As a spray tank empties, air has to enter through its filler cap, yet liquid must not slosh out. In the sun, trapped air has to escape too, or the pressure upsets the level sensor.

- The cap is polypropylene. Its roof is 3 mm thick, with a 24.2 mm hole in the middle; measure from the roof's top.
- Ribs on the cap leave a clear circle 94 mm across.
- A bought rubber umbrella valve, 19 mm across, snaps into a 3.6 mm hole in a wall about 2 mm thick. It opens inward at 0.5 mbar.
- Up to 30 litres of air a minute must pass one vent.
- It must be easy to see, and never come off the cap.
- Sun, pesticides, fertiliser, daily washing.
- 8,000 a year.

Permanence and chemicals both point to polypropylene, the cap's own material: an ultrasonic weld then joins the two for good. The spigot is loose in its hole, and a flat foot, 2.2 mm wide, would spread the weld's heat over some 440 mm2, so that the joint couldn't be relied on. A pointed ridge, 0.6 mm high and 0.7 mm wide at its root, therefore runs all the way round under the middle of the dome's foot: it gathers the heat, melts first and lets the foot down onto the roof. A 24 mm spigot, 4 mm deep, centres the vent in the cap. It is moulded in orange, so that it shows, and in a UV-stabilised grade, as plain polypropylene turns brittle in the sun.

The body is a hollow dome, 66 mm across and 13 mm high. The valve hangs under its roof, above the cap and away from most of the slosh. Four 4 mm holes above the umbrella give 50 mm2, so 30 litres a minute moves at 10 m/s and needs only about 60 Pa of dynamic pressure.

The valve alone would trap warm air. A groove 1.2 mm wide and 0.8 mm deep runs from one hole out past the valve's lip, so air can always leak out slowly, while a splash finds only that narrow way.

All openings lie along the draw, so the mould needs no slides. A 14 mm wide tab stands out at the foot.

CAD program (build123d, mm):

```python
"""Cap vent. Welded ultrasonically into the cap; air follows the liquid in through four holes, which an umbrella valve shuts against slosh.
A groove across its seat lets air out too: a warm tank builds no pressure, and the level sensor reads true."""

import math
from build123d import *

VENT_D = 66
VENT_SPIGOT = 24


def sin(degrees):
    return math.sin(math.radians(degrees))


def cos(degrees):
    return math.cos(math.radians(degrees))


def tan(degrees):
    return math.tan(math.radians(degrees))


def pitch_circle(d, count=4, start=45):
    return [(d / 2 * cos(start + 360 * k / count), d / 2 * sin(start + 360 * k / count)) for k in range(count)]


def plan(points, r=0):
    """A polygon in XY; r rounds all its corners."""
    if sum(a[0] * b[1] - a[1] * b[0] for a, b in zip(points, [*points[1:], points[0]])) < 0:
        points = points[::-1]
    face = Face(Wire.make_polygon(points))
    return face.fillet_2d(r, face.vertices()) if r else face


def oblong(x0, x1, y0, y1, r=0):
    return plan([(x0, y0), (x1, y0), (x1, y1), (x0, y1)], r)


def prism(sketch, z0, z1, draft=0, edge=0):
    """The sketch extruded from z0 to z1, narrowing by the draft; edge rounds its far end."""
    way = Vector(0, 0, abs(z1 - z0))
    solid = Solid.extrude_taper(sketch, way, draft) if draft else Solid.extrude(sketch, way)
    solid = solid.solid()
    if edge:
        solid = solid.fillet(edge, solid.faces().sort_by(Axis.Z)[-1].edges())
    return Pos(0, 0, z0) * (solid.mirror(Plane.XY) if z1 < z0 else solid)


def turned(profile, r=0):
    """A profile of (radius, z) revolved about z."""
    return Solid.revolve(Plane.XZ * plan(profile, r), 360, Axis.Z)


def peg(d, z0, z1, x=0, y=0, draft=0):
    """A round boss or hole, d across at z0 and narrowing toward z1."""
    return Pos(x, y) * turned([(0, z0), (d / 2, z0), (d / 2 - abs(z1 - z0) * tan(draft), z1), (0, z1)])


def cut(*solids):
    add(list(solids), mode=Mode.SUBTRACT)


r, v = VENT_D / 2, VENT_SPIGOT / 2
with BuildPart() as vent:
    # The pointed ridge under the foot starts the weld, and melts into the cap's roof
    add(turned([(1.8, 13), (r - 7, 13), (r - 2, 10), (r, 0), (r - 0.75, 0), (r - 1.1, -0.6), (r - 1.45, 0), (r - 2.2, 0), (r - 4, 8.6), (r - 7.6, 10.8), (v + 1, 10.8), (v + 0.9, 0),
                (v + 0.08, 0), (v, -4), (v - 1.4, -4), (v - 1.55, 10.8), (1.85, 10.8)]))
    cut(*(peg(4, 10.8, 13, x, y, 1) for x, y in pitch_circle(12)), Rot(0, 0, 45) * prism(oblong(6, 10.4, -0.6, 0.6), 10.8, 11.6, 5))
    add(prism(oblong(r - 2, r + 12, -7, 7, 1.5), 0, 3, 2))

result = vent.part
```
